Heights are in mm above the top face of a 4 mm bronze bush, on which this servo pinion stands while it turns freely on a 1.49 mm spindle through the bush. It carries a brass wheel at 1.7 to 2.4 that brings 0.022 N m at stall, and drives a 31-tooth steel gear (module 0.3, 20°, shifted inward by half a module) at 2.7 to 3.8 on an axis 6.0 mm away. On that same axis a 9.6 mm wheel turns at 0.2 to 1.4 and must be cleared. The output gear's flat underside, at 4.1, can push down on the pinion with 45 N; about 0.2 mm of end play in all suits the stack, and 100,000 are needed a year.

The wheel low on the next axis comes within 6.0 − 4.8 = 1.2 mm of the spindle's axis. Teeth would hit it, so the pinion stands on a plain foot, 2.15 mm across and 1.64 mm long, which clears it by 0.12 mm.

Above the foot are nine teeth of module 0.3, shifted outward. They leave 0.37 mm of metal round the 1.51 mm bore, where eight would leave 0.22 mm. Over 0.7 mm they are turned down to 3.0 mm as a splined seat for the brass wheel, which slips over the foot and stops at the full teeth.

The tooth force at stall is 22 / 1.35 = 16 N, so I use 42CrMo4 bar toughened beforehand to 30 HRC, turned and hobbed with no quench after. The bore's edge at the foot is broken by only 0.08 mm, to keep bearing area: 45 N there gives about 31 MPa. A length of 3.98 mm leaves 0.06 mm free at each end.

The model, in OpenSCAD:

```openscad
/*
Pinion 2, modelled from its foot's underside at z = 0, which lies 0.06 mm above the bush when the end play is shared evenly.

The Z_ heights count from the servo's underside; the bush's top face is at Z_DECK.
*/

$fn = 96;

Z_DECK = 15.4;
SMALL_LEAD_IN = 0.15;
BREAK = 0.08;
PINION_2 = [0.3, 9, 0.5, 0.9];  // module, teeth, shift, addendum
PRESSURE_ANGLE = 20;
BACKLASH = 0.015;
TIP_ROOM = 0.25;
FACE_1 = 1.2;
FACE_2 = 0.7;
FACE_3 = 1.1;
WHEEL_GAP = 0.3;
CASE_GAP = 0.2;
END_PLAY = 0.06;
RUNNING_PLAY = 0.02;
Z_WHEEL_1 = Z_DECK + CASE_GAP;
Z_WHEEL_2 = Z_WHEEL_1 + FACE_1 + WHEEL_GAP;
Z_WHEEL_3 = Z_WHEEL_2 + FACE_2 + WHEEL_GAP;
Z_OUTPUT = Z_WHEEL_3 + FACE_3 + WHEEL_GAP;
Z_PINION_2 = Z_DECK + END_PLAY;
PINION_2_LONG = Z_OUTPUT - Z_PINION_2 - END_PLAY;
FOOT_D = 2.15;  // pinion 2 stands on the bush with this foot
FOOT_LONG = Z_WHEEL_2 - Z_PINION_2;
SEAT_HIGH = 0.375;
BUSH_BORE = 1.5;
SPINDLE_D = BUSH_BORE - 0.01;  // f7
SPINDLE_BORE = SPINDLE_D + RUNNING_PLAY;

FLANK_STEPS = 20;
ROOT_STEPS = 12;
eps = 0.01;

function polar(radius, degrees) = radius * [cos(degrees), sin(degrees)];

function tip_d(gear) = gear[0] * (gear[1] + 2 * gear[2] + 2 * gear[3]);

function root_d(gear) = gear[0] * (gear[1] + 2 * gear[2] - 2 * (1 + TIP_ROOM));

// Half the angle that an involute tooth covers at that radius.
function half_tooth(gear, radius) =
    let (
        pitch = gear[0] * gear[1] / 2,
        thick = gear[0] * (PI / 2 + 2 * gear[2] * tan(PRESSURE_ANGLE)) - BACKLASH,
        here = acos(min(pitch * cos(PRESSURE_ANGLE) / radius, 1))
    )
    (thick / (2 * pitch) + tan(PRESSURE_ANGLE) - tan(here)) * 180 / PI - PRESSURE_ANGLE + here;

// Steps along a flank, from the rounded root to the tip.
function flank_radii(gear) =
    let (foot = root_d(gear) / 2 + TIP_ROOM * gear[0], tip = tip_d(gear) / 2)
    [for (k = [0:FLANK_STEPS]) foot + (tip - foot) * k / FLANK_STEPS];

// The rounded root between two teeth, centred on that angle, without its ends.
function root_arc(gear, middle) =
    let (
        start = flank_radii(gear)[0],
        half_gap = 180 / gear[1] - half_tooth(gear, start),
        wide = start * sin(half_gap),
        deep = start * cos(half_gap) - root_d(gear) / 2,
        radius = (wide * wide + deep * deep) / (2 * deep),
        sweep = asin(wide / radius),
        centre = polar(root_d(gear) / 2 + radius, middle)
    )
    [for (k = [1:ROOT_STEPS - 1]) centre + polar(radius, middle + 180 + sweep * (1 - 2 * k / ROOT_STEPS))];

// A spur gear's section, with a tooth on +x.
module gear_outline(gear) {
    radii = flank_radii(gear);
    pitch = 360 / gear[1];
    polygon([
        for (k = [0:gear[1] - 1]) each concat(
            [for (r = radii) polar(r, k * pitch - half_tooth(gear, r))],
            [polar(tip_d(gear) / 2, k * pitch)],
            [for (i = [FLANK_STEPS:-1:0]) polar(radii[i], k * pitch + half_tooth(gear, radii[i]))],
            root_arc(gear, (k + 0.5) * pitch)
        )
    ]);
}

// What a pinion's teeth are turned down to.
function seat_d(gear) = root_d(gear) + 2 * SEAT_HIGH;

module pinion(gear, long, bore, mouth, face, foot) {
    seat = seat_d(gear);
    difference() {
        union() {
            difference() {
                translate([0, 0, foot])
                    linear_extrude(height = long - foot)
                        gear_outline(gear);
                // the wheel's seat, with its lead-in
                translate([0, 0, foot])
                    rotate_extrude()
                        polygon([
                            [seat / 2 - SMALL_LEAD_IN - eps, -eps],
                            [seat, -eps],
                            [seat, face],
                            [seat / 2, face],
                            [seat / 2, SMALL_LEAD_IN]
                        ]);
            }
            cylinder(h = foot + eps, d = FOOT_D);
        }
        // the bore, with its chamfered mouth
        rotate_extrude()
            polygon([
                [0, -eps],
                [bore / 2 + mouth + eps, -eps],
                [bore / 2, mouth],
                [bore / 2, long + eps],
                [0, long + eps]
            ]);
    }
}

pinion(PINION_2, PINION_2_LONG, SPINDLE_BORE, BREAK, FACE_2, FOOT_LONG);
```
